A piston with lip seals runs at 0.5 m/s inside this barrel, which belongs to an air-driven slide working at up to 8 bar. The bore is 32 mm; at each end it fits over a 31.93 mm spigot, 9 mm of which enters the tube and carries an O-ring that measures 32.8 mm before it is squeezed, while the piston's lips measure 32.7 mm when free. The shoulders behind the spigots stand 266 mm apart, and the barrel lies in a 35 mm void whose wall it must not touch. The air may be moist, fitters must be able to replace the barrel, and 300 are needed a year.

The seals need a smooth, round bore over the whole length. Drawn 304 cylinder tube is sold with the bore finished to H9 and Ra 0.4, so only the ends are worked, and it resists moist air without a coating.

An outside diameter of 34 mm leaves 0.5 mm all round in the void. The wall is 1 mm, and 0.8 MPa × 16 mm / 1 mm gives a hoop stress of 13 MPa.

The length is 265.8 mm. The 0.2 mm of play keeps the shoulders from squeezing the tube when they are screwed home.

Each end opens at 20 degrees over 1.5 mm, to 33.1 mm. That is wider than the free O-ring and the free lips, so neither meets a sharp edge on the way in.

The model, in CadQuery:

```python
"""Cylinder tube. The caps' spigots carry it, clear of the body"""

import math
import cadquery as cq

BORE = 32
SEAL_LEAD = 1.5
LEAD_ANGLE = 20
LEAD_SLOPE = math.tan(math.radians(LEAD_ANGLE))
BODY_L = 272
PILOT_L = 3
TUBE_D, TUBE_PLAY = 34, 0.2  # drawn cylinder tube, sold with its bore finished to H9 and Ra 0.4; end play between the caps
TUBE_L = BODY_L - 2 * PILOT_L - TUBE_PLAY


def half_section(steps):
    """The section to revolve about z, through (diameter, z) corners."""
    return cq.Workplane("XZ").polyline([(d / 2, z) for d, z in steps]).close()


lead_d = BORE + 2 * SEAL_LEAD * LEAD_SLOPE
tube = half_section(
    [(lead_d, 0), (TUBE_D, 0), (TUBE_D, TUBE_L), (lead_d, TUBE_L), (BORE, TUBE_L - SEAL_LEAD), (BORE, SEAL_LEAD)]
).revolve(360, (0, 0, 0), (0, 1, 0))

result = tube
```
